A robot's floor camera looks down through a clear window, lit by white LEDs on a board round its lens. The window mirrors the LEDs into the picture. The camera has a polarising filter; this part must polarise the LEDs' light at right angles to it.

- It hangs 6 mm below the LED board on four M3 screws, on a 30 mm square centred on the lens, with spacers 6 mm in diameter above it.
- The lens barrel is 18 mm in diameter and ends 9.6 mm above the part. Its view must stay uncovered.
- The arch round it is 72 mm wide inside.
- The LED board is 66 x 48 mm. Its cable, 4 mm thick, comes straight down past the part, 27 mm from the lens's axis.
- It carries no load but the screws' clamping.
- One per robot, 200 robots a year.

A flat sheet does the job: acrylic with a laminated polarising film, laser-cut to a 42 mm square, 2 mm thick. The cut needs no tool.

The middle hole is 22 mm, so the camera looks past the film while the LEDs' light goes through it. A film across the lens as well would darken the picture, because it would be crossed with the camera's own filter. Four 3.2 mm holes take the M3 screws, and the outline leaves 4.4 mm of acrylic outside them.

The film covers only the middle of the LED board and stays 4 mm clear of its cable. Every LED must therefore sit inside the part's outline and at least 13 mm from the lens's axis; otherwise its light can reach the window and the lens without passing the film.

The square pattern has a drawback. The part also fits a quarter turn wrong, and the reflections then come back. Its direction must be checked at assembly with the light on.

The model, in build123d:

```python
"""Ring light polariser. Lies under the LEDs, crossed with the reader's own filter, so that the reader does not see their mirror image in the window."""

from build123d import *

BOTH = (-1, 1)  # right and left, or rear and front
CORNERS = [(sx, sy) for sx in BOTH for sy in BOTH]
LENS_HOLE = 22
READER_HOLES = 30
POLARISER = (42, 42, 2)


def grid(length, width):
    return [(sx * length / 2, sy * width / 2) for sx, sy in CORNERS]


size = POLARISER[:2]
holes = grid(READER_HOLES, READER_HOLES)
window = LENS_HOLE
thickness = POLARISER[2]

with BuildPart() as part:
    with BuildSketch():
        RectangleRounded(*size, 3)
        with Locations(*holes):
            Circle(1.6, mode=Mode.SUBTRACT)
        if window:
            Circle(window / 2, mode=Mode.SUBTRACT)
    extrude(amount=thickness)

result = part.part
```
